Staff unscrew this lid by hand to refill a soap bottle, and it must let air in while the pump draws 0.8 mL of soap a stroke from below. Measured down from the neck's rim: the neck has a 38-400 thread, 37.2 mm over its crests and 34.8 at the root, with a pitch of 4.23 and 1.25 turns that end 2.1 mm below the rim; the bottle's shoulder is 12 mm down. A loose foam disc, 37.4 mm across and 1.5 thick with a 2 mm centre hole, must stay in the lid and be squeezed to 1 mm on the rim. Hands are wet, and the torque is up to 1 N m. We need 100,000 a year for indoor use.

I mould the lid in PP with its thread stripped straight off the core, which avoids an unscrewing tool. That asks for a shallow thread: 0.9 mm deep, with 30° flanks and rounded crests. It still overlaps the neck's thread by 0.7 mm.

The lid is 12.5 mm high, which leaves 2 mm above the bottle's shoulder. A sloped bead, 36.6 mm across, sits just below the foam disc and holds it by 0.4 mm all round; it strips like the thread.

For wet hands there are 100 fine ribs, 0.15 mm deep and running along the mould's pull, above a smooth 41.4 mm rim. A 1 mm pinhole through the 1.5 mm roof meets the disc's 2 mm hole, so the two line up even if the disc sits a little off centre.

The model, in FreeCAD:

```python
"""Fill cap, open end down. Z = 0 is its lower edge and Z points up; on the closed bottle the neck's rim is at Z = 10."""

from math import cos, degrees, radians, sin, tan
import FreeCAD as App
import Part
from FreeCAD import Vector

STOUT_WALL = 1.5
PITCH = 4.23
THREAD_R = 18.6
NUT_R = 18.8
NUT_CREST_R = 17.9
CREST_W, FLANK, THREAD_START, THREAD_TURN, TURNS = 0.7, tan(radians(30)), 2.1, 225, 1.25
NUT_SHIFT = CREST_W + (THREAD_R - NUT_CREST_R) * FLANK + 0.02  # the loaded flanks bear on each other
CAP_R = 20.4
CAP_RIM_R = 20.7
CAP_H = 12.5
CAP_RIBS = 100
RIB_DEPTH = 0.15
LINER_R, LINER_T, LINER_FITTED, VENT_R = 18.7, 1.5, 1, 0.5

UP = Vector(0, 0, 1)


def turned(points):
    """A solid of revolution about Z from (radius, height) points."""
    points = [Vector(r, 0, z) for r, z in points]
    return Part.Face(Part.makePolygon(points + points[:1])).revolve(Vector(), UP, 360)


def thread(root, crest, height):
    """A right-hand 38-400 thread that rises from this height; its foot is sunk into the wall."""
    foot = root + (root - crest) / 3
    half = CREST_W / 2 + abs(crest - foot) * FLANK
    # the crest's corners are rounded, each through 60 degrees
    r = 0.4
    flat = CREST_W / 2 - r * tan(radians(30))
    upper = [
        Vector(crest + r * (1 - cos(radians(a))), 0, flat + r * sin(radians(a)))
        for a in (0, 30, 60)
    ]
    lower = [Vector(p.x, 0, -p.z) for p in upper]
    foot_top, foot_bottom = Vector(foot, 0, half), Vector(foot, 0, -half)
    section = Part.Wire([
        Part.makeLine(lower[0], upper[0]),
        Part.Arc(upper[0], upper[1], upper[2]).toShape(),
        Part.makeLine(upper[2], foot_top),
        Part.makeLine(foot_top, foot_bottom),
        Part.makeLine(foot_bottom, lower[2]),
        Part.Arc(lower[2], lower[1], lower[0]).toShape(),
    ])
    helix = Part.Wire(Part.makeHelix(PITCH, PITCH * TURNS, crest))
    solid = helix.makePipeShell([section], True, True)
    return solid.rotated(Vector(), UP, THREAD_TURN).translated(Vector(0, 0, height))


roof = CAP_H - STOUT_WALL
bead = roof - LINER_T

# grip ribs
ribs = []
for k in range(2 * CAP_RIBS):
    r, angle = CAP_R - k % 2 * RIB_DEPTH, radians(k * 180 / CAP_RIBS)
    ribs.append(Vector(r * cos(angle), r * sin(angle), 0))


def rib_corners(z):
    """Tip, then both ends of the round valley, for each rib at this height; the walls lean in by 1 degree."""
    inset = z * tan(radians(1))
    lift = Vector(0, 0, z)
    corners = []
    for k in range(1, len(ribs), 2):
        tip, valley, next_tip = ribs[k - 1], ribs[k], ribs[(k + 1) % len(ribs)]
        inward = UP.cross(valley - tip).normalize()
        next_inward = UP.cross(next_tip - valley).normalize()
        corners.append(tip * (1 + inset / inward.dot(tip)) + lift)
        corners.append(valley + inward * inset + lift)
        corners.append(valley + next_inward * inset + lift)
    return corners


# the ribs start inside the rim
RIB_START = 1
low, high = rib_corners(RIB_START), rib_corners(CAP_H)
faces = []
for k in range(len(low)):
    n = (k + 1) % len(low)
    if k % 3 == 1:
        centre = ribs[k // 3 * 2 + 1] + Vector(0, 0, CAP_H)
        sweep = degrees((high[k] - centre).getAngle(high[n] - centre))
        faces.append(Part.makeLine(low[k], high[k]).revolve(centre, Vector(0, 0, -1), sweep))
    else:
        faces.append(Part.Face(Part.makePolygon([low[k], low[n], high[n], high[k], low[k]])))
ends = []
for z in (RIB_START, CAP_H):
    # one edge from each face, in order around the cap
    edges = [e for f in faces for e in f.Edges if abs(e.CenterOfMass.z - z) < 1e-5]
    ends.append(Part.Face(Part.Wire(edges)))
body = Part.makeSolid(Part.makeShell(faces + ends))

envelope = Part.makeCone(CAP_R + 1, CAP_R - 0.2, CAP_H)
top_edge = [e for e in envelope.Edges if e.BoundBox.ZMin > CAP_H - 0.1]
envelope = envelope.makeFillet(1.2, top_edge)
body = body.common(envelope)

rim = turned([(0, 0), (CAP_RIM_R, 0), (CAP_RIM_R - 0.05, 1), (CAP_R - 0.3, 2.5), (0, 2.5)])
bore = turned([(0, 0), (NUT_R + 0.1, 0), (NUT_R, bead - 0.9),
               (NUT_R - 0.5, bead - 0.3), (NUT_R, bead), (LINER_R, roof), (0, roof)])
body = body.fuse(rim).cut(bore)
body = body.fuse(
    thread(NUT_R, NUT_CREST_R, roof - LINER_FITTED - THREAD_START - PITCH * TURNS - NUT_SHIFT)
)

# an open pinhole above the soap: air replaces each dose
vent = Part.makeCylinder(VENT_R, CAP_H + 1)
result = body.cut(vent).removeSplitter()
Part.show(result)
```
